Under a robot's chassis plate, a coil spring of 25 mm outside and 19.4 mm bore presses a wheel arm down, and a pin hanging inside it must guide the spring and stop the arm both ways. The arm's lug is 4.8 mm thick with a 9.6 × 14 mm slot for the pin; its upper face lies 62 mm below the plate at rest and moves 15 mm up and down. Each stop acts through a bought rubber ring, 16 mm outside, 7.8 mm bore and 6 mm thick, the lower one resting on an M8 washer 1.6 mm thick. The upper stop takes up to 230 N and the lower about 30 N. An M5 countersunk screw comes 11 mm through the plate; the floor, mopped with disinfectant, is 120 mm below it. We need 400 a year.

The rubber rings set the stem at 8 mm, which also runs free in the 9.6 mm slot. Above it I leave a 14 mm root, so its shoulder backs the upper ring. At 230 N the shoulder bears only about 3 MPa.

The stop heights follow from the travel. The lug rises to 47 mm below the plate, and a 6 mm ring above that puts the shoulder at 41 mm. At the bottom, ring and washer end at 89 mm, where a groove 6 mm across takes a retaining clip. The clip lets the arm be taken off without touching the top screw. The pin ends 92 mm down, well clear of the floor.

It is all round, so it is turned from bar, root and M5 thread first, then the stem and its groove. The thread is 13 mm deep for 11 mm of screw. Stainless 303 cuts freely and needs no plating against mop water. Chlorine in a disinfectant can pit it, but the lower stop's 30 N puts only about 1 MPa on the 6 mm core at the groove, so pits there do little harm.

CAD program (build123d, mm):

```python
"""Spring guide, as it hangs: z = 0 is the floor, and the plate's underside lies at z = 120."""

import math
from build123d import *

PITCH = {3: 0.5, 4: 0.7, 5: 0.8, 6: 1, 8: 1.25, 10: 1.5}
DOWN = (0, 0, -1)
CHASSIS_Z = 120
SPRING_ROD, BUMP_Z, DROOP_Z = (14, 8), 79, 31


def sin(angle):
    return math.sin(math.radians(angle))


def tan(angle):
    return math.tan(math.radians(angle))


def axis_at(point, way):
    """A place at the point, with its z along the way."""
    return Plane(point, z_dir=way).location


def outline(points):
    """A face through corners (u, v) or (u, v, radius)."""
    corners, edges, runs = [Vector(p[0], p[1]) for p in points], [], []
    for k, p in enumerate(points):
        here = corners[k]
        back, on = (corners[k - 1] - here).normalized(), (corners[(k + 1) % len(points)] - here).normalized()
        radius, half = p[2] if len(p) > 2 else 0, back.get_angle(on) / 2
        if radius > 0:
            reach = radius / tan(half)
            runs.append((here + back * reach, here + (back + on).normalized() * (radius / sin(half) - radius), here + on * reach))
        else:
            runs.append((here,))
    for run, following in zip(runs, runs[1:] + runs[:1]):
        if len(run) == 3:
            edges.append(Edge.make_three_point_arc(*run))
        if (following[0] - run[-1]).length > 1e-6:
            edges.append(Edge.make_line(run[-1], following[0]))
    face = Face(Wire(edges))
    return face if face.normal_at().Z > 0 else -face


def revolved(points, arc=360):
    """A closed (r, z) outline turned about z; an arc is centred on the front, and a full turn closes at the rear."""
    start = Plane.XZ.rotated((0, 0, 90 if arc == 360 else -90 - arc / 2))
    return Solid.revolve(start * outline(points), arc, Axis.Z)


def cut(*tools):
    add(list(tools), mode=Mode.SUBTRACT)


def spin(points):
    """Revolves a closed (r, z) outline in the piece that is being built."""
    revolve(Plane.XZ.rotated((0, 0, 90)) * outline(points), Axis.Z)


def hole(at, along, d, depth, **more):
    """A drilled hole; more: countersink, ream."""
    return {"at": tuple(at), "along": tuple(along), "d": d, "depth": depth, **more}


def tap(at, along, size, depth, pitch=None):
    lead = pitch or PITCH[size]
    return hole(at, along, round(size - lead + 0.01, 1), depth + 3 * lead, tap=size, tap_depth=depth, **({"pitch": pitch} if pitch else {}))


def drill(holes, lead=1.5):
    """Cuts drilled, reamed, tapped and countersunk holes in the piece that is being built."""
    tools = []
    for h in holes:
        r, depth = h.get("ream", h["d"]) / 2, h["depth"]
        top = h.get("countersink", h.get("tap", 2 * r)) / 2
        side = [(top, 0), (r, top - r)] if "countersink" in h else [(top, h["tap_depth"]), (r, h["tap_depth"])] if "tap" in h else []
        tip = depth + r / tan(59)
        tools.append(axis_at(h["at"], h["along"]) * revolved([(0, -lead), (top, -lead), *side, (r, depth), (0, tip)]))
    if tools:
        cut(*tools)


def clip_end(d, z, groove, width):
    """A pin's side from its tip up past the groove of a DIN 6799 clip whose upper face lies at z."""
    return [(d / 2 - 0.6, z - width - 2.5), (d / 2, z - width - 1.9), (d / 2, z - width), (groove / 2, z - width), (groove / 2, z), (d / 2, z)]


SPRING_GUIDE = [*clip_end(SPRING_ROD[1], DROOP_Z, 6, 0.75), (SPRING_ROD[1] / 2, BUMP_Z), (SPRING_ROD[0] / 2 - 0.5, BUMP_Z), (SPRING_ROD[0] / 2, BUMP_Z + 0.5), (SPRING_ROD[0] / 2, CHASSIS_Z)]
SPRING_GUIDE_TAP = (5, 13)


def pin(side):
    """A solid turned piece from the profile of its side."""
    with BuildPart() as part:
        spin([(0, side[0][1]), *side, (0, side[-1][1])])
    return part.part


with BuildPart() as part:
    add(pin(SPRING_GUIDE))
    drill([tap((0, 0, CHASSIS_Z), DOWN, *SPRING_GUIDE_TAP)])

result = part.part
```
